A wafer stage measures its table with a laser interferometer. This plate carries the optics and aims them ±0.5° in swing and pitch.

Datum: centre of the optics in plan, z = 0 on the fixed base's top.

- Optics: 0.9 kg, M4 threads at x ±50, y ±25. Their 0.4 kg cover, 165 x 84 mm with 8 mm corners cut off, is open below and needs closing.
- Pivot: 8 mm ball at x 65, y -28, centre at z 0, under a hardened cone seat (9 mm across, 4 mm high, back at z 6.5).
- Second ball: x 65, y 28, top at z 3, under a hardened flat, 9 x 2 mm.
- Hold-down: 58 N spring on an M4 screw from below, x 65, y 0.
- Aiming: at x -103.5, 0.5 mm pitch screws press from above and from +y, against springs of 28 N and 24 N. A fixed bridge surrounds this point from x -116.5 to -90.5; its window is 20 wide and 13 high.

Clean room, 20 ±1 °C. 20 a year.

The plate has to turn about one ball and be pushed at a point 168.5 mm away. One turn of a screw then aims it by 0.5 / 168.5 = 3 mrad, or 0.17°.

I mill it from 6061-T6 and anodise it; 20 a year pay for no tooling. The outline follows the cover and closes it. A 12 mm wide tongue runs into the bridge, with 4 mm free each side for the 1.5 mm swing. Its 6 mm root fillets end 2 mm before the bridge. Each screw faces its spring across the tongue, so only the difference of their forces bends it, 6 N in pitch.

The weight, about 15 N with the plate, puts 15 x 65 / 168.5 = 6 N on the tongue. The 28 N spring therefore keeps it against the pitch screw.

At 7 mm thick, the plate sinks the M4 heads 4.2 mm, out of the 3 mm gap below, and keeps 2.8 mm under them. The cone's pocket is 3.5 mm deep and leaves as much above it. The hold-down screw's M4 thread goes right through.

The part in build123d (millimetres):

```python
"""Aiming plate. Here z = 0 is its underside, at z 3 from the brief's datum; x and y are the same."""

from math import sqrt
from build123d import *

DOWN = (0, 0, -1)
UNDER = (Align.CENTER, Align.CENTER, Align.MAX)
CUT, BOTH = Mode.SUBTRACT, (-1, 1)


def spots(out, points):
    """Mouths of holes, their z axes pointing out of the piece."""
    return [Plane(point, z_dir=out).location for point in points]


def sunk(place, mouths, depth=0):
    """The mouths of a placed piece, followed so deep into their holes."""
    return [place * mouth * Pos(0, 0, -depth) for mouth in mouths]


def seen(place, mouths):
    """The mouths of another piece, from the origin of the piece at this place."""
    return [place.inverse() * mouth for mouth in mouths]


METRIC = {3: (0.5, 3.4, 6.2, 5.5, 2.5), 4: (0.7, 4.5, 8.2, 7, 3), 5: (0.8, 5.5, 10, 8.5, 4),
          6: (1, 6.6, 11, 10, 5), 8: (1.25, 9, 14, 13, 6)}
GLUE = 0.1
CONE_D, CONE_H, CONE_APEX, FLAT_T = 9, 4, 0.8, 2  # hardened seats for balls
BED_H = 70
AXIS_Y = 99
CASE_X = 119.5
CASE_L = 165
CASE_W = 84
CORNER = 8
SPACER_T = 19
BASE_T = 8
AIM_GAP = 3
AIM_T = 7
SPACER = Pos(CASE_X, AXIS_Y, BED_H)
MOUNT = SPACER * Pos(0, 0, SPACER_T)
AIM = MOUNT * Pos(0, 0, BASE_T + AIM_GAP)
NOSE_X = -103.5
TONGUE_W = 12
OPTICS_HOLES = spots(DOWN, [(s * 50, t * 25, 0) for s in BOTH for t in BOTH])
BALL_D, BALL_X, BALL_Y = 8, 65, 28
BALLS = [Pos(BALL_X, -BALL_Y, BASE_T), Pos(BALL_X, BALL_Y, BASE_T - 1)]  # one between two cones, one under a flat
PIVOT_CONES = [BALLS[0] * Rot(turn, 0, 0) * Pos(0, 0, -CONE_APEX - BALL_D / sqrt(2)) for turn in (0, 180)]


def holes(mouths, d, depth):
    with Locations(*mouths):
        Cylinder(d / 2, depth, align=UNDER, mode=CUT)


def screw_holes(mouths, m, depth, head=0):
    """Clearance holes, counterbored so deep for the head."""
    holes(mouths, METRIC[m][1], depth)
    if head:
        holes(mouths, METRIC[m][2], head)


def case_outline(inset=0):
    with BuildSketch() as outline:
        Rectangle(CASE_L - 2 * inset, CASE_W - 2 * inset)
        chamfer(outline.vertices(), CORNER - inset / 2)
    return outline.sketch


with BuildPart() as plate:
    with BuildSketch() as plan:
        add(case_outline())
        Rectangle(7 - NOSE_X, TONGUE_W, align=(Align.MAX, Align.CENTER))
        fillet([v for v in plan.vertices() if v.X > NOSE_X and abs(v.Y) < TONGUE_W], 6)
    extrude(amount=AIM_T)
    screw_holes(OPTICS_HOLES, 4, AIM_T, 4.2)
    holes([Pos(BALL_X, 0, AIM_T)], 4, AIM_T)
    holes(seen(AIM, sunk(MOUNT, PIVOT_CONES[1:], -CONE_H)), CONE_D + GLUE, CONE_H)
    holes(spots(DOWN, [(BALL_X, BALL_Y, 0)]), CONE_D + GLUE, FLAT_T)

result = plate.part
```
